- Ring body of a vacuum butterfly valve, clamped between two JIS B 2290 150A flanges (235 outside, eight 12 mm holes on 210). Upper face: ring groove 175 to 185, 3 deep. Lower face: flat. Up to 30 mm face to face.
- Datum: bore axis and mid-plane. The shaft's axis lies in the mid-plane, 1 mm beside the bore axis.
- Along the shaft: far bush, 16 outside, at 79 to 90; near bush, 18 outside, at 79 to 93.5 on the other side; then a sealing sleeve, 22 outside, from 94, with an O-ring at 103.
- Disc seal: 3.45 cord on a 144.1 root, 9.6 below the shaft, fitted from below, squeezed 10 to 16 percent. Its rising edge starts 76.5 beside the shaft.
- The drive bears on the near side 112 out: M8 screws 23 each side of the shaft, 5 mm dowels at 30 and 8 up.
- 1.8 kN on the disc, either way; 60 N m of torque from the drive; vacuum inside; 150 °C. 200 a year.

Vacuum, a 150 °C bake and polished seal faces call for 304. The body is turned from a forged ring, then milled and bored.

- **Thickness, 26 mm:** the 22 mm sleeve seat plus 2 mm of steel above and below.
- **Seat, 150 mm:** (150 − 144.1) / 2 leaves 2.95 mm for the 3.45 cord, a squeeze of 14.5 percent.
- **Lead-in, 10 degrees:** the seal's edge rises at atan(9.6 / 76.5) = 7 degrees to the axis, so the wall opens faster than the ring moves out.
- **Ramp below, 20 degrees over 2 mm:** it opens to 151.5 mm, and the free ring measures 151.0, so the ring enters without being cut.
- **Shaft seats:** all are bored from the drive side in one line. The far one ends blind, so it needs no seal.
- **Drive face:** a flat milled at 112 takes the threads and dowels.

The tightest spot is the lip between the tapered wall and the near bush's seat: at the top of the seat the wall has opened to a radius of 78.24 mm and the seat starts at 79, which leaves 0.75 mm. Next comes the 1.0 mm between the groove's floor and the same seat.

The part in OpenSCAD (millimetres):

```openscad
// Body.

$fn = 96;

DOWEL_D = 5;
DOWEL_DEEP = 8.5;
EDGE = 0.5;
REAM_STOCK = 0.3;
BODY_D = 235;
BODY_T = 26;
BORE = 150;
BOLT_CIRCLE = 210;
BOLT_HOLE = 12;
BOLTS = 8;
GROOVE_IN = 175;
GROOVE_OUT = 185;
GROOVE_DEEP = 3;  // milled, then its floor is ring-lapped to Ra 0.4 with a circular lay
SEAT_H = 3.6;
LEAD_IN = 10;  // the taper runs down to the ring's plane, so that the squeeze falls as the disc opens
FITTING_H = 2;
FITTING_LEAD = 20;  // ramp over which the disc and its ring are fitted from below
FITTING_R = BORE / 2 + FITTING_H * tan(FITTING_LEAD);
MOUTH_R = BORE / 2 + (BODY_T - SEAT_H) * tan(LEAD_IN);
OFFSET = 1;  // the shaft lies beside the bore's centre; past 12 degrees the ring touches its seat only next to the shaft
THROAT = 16;
FAR_FLOOR_X = -90;  // one reamed line through both walls, blind at the far end
FLAT_X = 112;  // flat that takes the neck, the part by which the drive bears on the body
NECK_SCREWS = [[-23, 0], [23, 0]];
NECK_TAP = 14;
NECK_DOWELS = [[-30, 8], [30, 8]];  // take the drive's torque back into the body
BUSH_X = 79;
NEAR_BUSH_D = 18;
SLEEVE_D = 22;
SLEEVE_X = 94;
PITCH = [[3, 0.5], [4, 0.7], [5, 0.8], [6, 1], [8, 1.25]];
TAP_DRILL = [[3, 2.5], [4, 3.3], [5, 4.2], [6, 5], [8, 6.8]];

top = BODY_T / 2;
eps = 0.01;

function drill_depth(m, deep) = deep + 3 * lookup(m, PITCH);

// Evenly spaced places that straddle the axes.
module on_circle(d, count) {
    for (k = [0 : count - 1])
        rotate([0, 0, 360 * (k + 0.5) / count])
            translate([d / 2, 0, 0])
                children();
}

// A round hole, down from z = 0.
module drilled(d, deep) {
    translate([0, 0, -deep])
        cylinder(d = d, h = deep + eps);
}

// A blind tapped hole, down from z = 0.
module tapped(m, deep) {
    drilled(m, deep);
    drilled(lookup(m, TAP_DRILL), drill_depth(m, deep));
}

// A blind dowel hole, down from z = 0.
module reamed() {
    drilled(DOWEL_D, DOWEL_DEEP);
    drilled(DOWEL_D - REAM_STOCK, DOWEL_DEEP + 1);
}

// Across the shaft's line at x, with z pointing out of the flat.
module side(x) {
    translate([x, OFFSET, 0])
        rotate([90, 0, 90])
            children();
}

module section() {
    difference() {
        polygon([
            [FITTING_R, -top],
            [BODY_D / 2 - EDGE, -top],
            [BODY_D / 2, -top + EDGE],
            [BODY_D / 2, top - EDGE],
            [BODY_D / 2 - EDGE, top],
            [MOUTH_R + EDGE, top],
            [MOUTH_R - EDGE * sin(LEAD_IN), top - EDGE * cos(LEAD_IN)],
            [BORE / 2, SEAT_H - top],
            [BORE / 2, FITTING_H - top]
        ]);
        translate([GROOVE_IN / 2, top - GROOVE_DEEP])
            square([(GROOVE_OUT - GROOVE_IN) / 2, GROOVE_DEEP + eps]);
    }
}

module bolt_hole() {
    translate([0, 0, -top - eps])
        cylinder(d = BOLT_HOLE, h = BODY_T + 2 * eps);
    translate([0, 0, top - EDGE])
        cylinder(r1 = BOLT_HOLE / 2, r2 = BOLT_HOLE / 2 + EDGE + eps, h = EDGE + eps);
}

module body() {
    difference() {
        rotate_extrude($fn = 240)
            section();

        on_circle(BOLT_CIRCLE, BOLTS)
            bolt_hole();

        side(FLAT_X) {
            translate([0, 0, BODY_T / 2])
                cube([BODY_D, BODY_T + 2 * eps, BODY_T], center = true);
            // lead-in for the O-ring
            translate([0, 0, -1])
                cylinder(r1 = SLEEVE_D / 2, r2 = SLEEVE_D / 2 + (1 + eps) * tan(30), h = 1 + eps);
        }

        for (bore = [[THROAT - REAM_STOCK, FAR_FLOOR_X - 1], [THROAT, FAR_FLOOR_X],
                     [NEAR_BUSH_D, BUSH_X], [SLEEVE_D, SLEEVE_X]])
            side(bore[1])
                cylinder(d = bore[0], h = BODY_D);

        side(FLAT_X) {
            for (p = NECK_SCREWS)
                translate(p)
                    tapped(8, NECK_TAP);
            for (p = NECK_DOWELS)
                translate(p)
                    reamed();
        }
    }
}

body();
```
